- Joins an upright pump motor to the plastic cover above it, in the dry box of a pool robot.
- Datum: the motor's shaft axis, on its top face.
- Motor: 50 mm across, 0.53 kg, hanging below. Four M3 threads, 7 mm deep, on a 28 mm circle at 45 degrees. A pilot 12 mm across and 7 mm high goes on into the cover, which centres it.
- Cover: four posts for 2.9 mm tapping screws, at ±15 and ±30 mm; their length can suit the part.
- Room inside the cover: 54 x 92 mm, corner radius 10 mm.
- The motor is fitted to this part first, then both go up into the cover, with the screws driven from below.
- Torque 0.12 N m, 0.3 at the limit; warm motor, steady vibration.
- 60,000 a year.

A warm, vibrating motor would slowly loosen screws that clamp plastic. Steel keeps the four M3 screws tight. A flat blank does the job, cut with all its holes in one stroke, and the zinc on the sheet is enough for dry air.

The plate is 48 x 74 mm with 6 mm corners, so it drops into the cover with 3 mm free at the long sides. At 2 mm thick it leaves 4 mm of a 6 mm screw in the motor's thread.

The cover's posts lie 33.5 mm from the axis, 8.5 mm outside the motor's body, so a screwdriver passes beside it. At the torque limit each of those screws carries only 0.3 / (4 × 0.0335) = 2.2 N.

The middle hole is 12.2 mm, looser than the cover's seat for the pilot. The cover alone centres the motor: its M3 screws are tight by then, but the 3.3 mm holes round the 2.9 mm screws let plate and motor shift together by 0.2 mm each way to find their place.

The part in build123d (millimetres):

```python
"""Pump plate."""

from build123d import *

PILOT_D = 12
BRACKET_T = 2
PUMP_PCD = 28
PUMP_PLATE = (48, 74, 6)
PUMP_SCREWS = [(x, y) for x in (-15, 15) for y in (-30, 30)]
CLEAR = {2.9: 3.3, 3.5: 3.9, 4.2: 4.6, 3: 3.4}
CUT = Mode.SUBTRACT

with BuildPart() as plate:
    with BuildSketch():
        RectangleRounded(*PUMP_PLATE)
        Circle(PILOT_D / 2 + 0.1, mode=CUT)
        with PolarLocations(PUMP_PCD / 2, 4, 45):
            Circle(CLEAR[3] / 2, mode=CUT)
        with Locations(PUMP_SCREWS):
            Circle(CLEAR[2.9] / 2, mode=CUT)
    extrude(amount=BRACKET_T)

result = plate.part
```
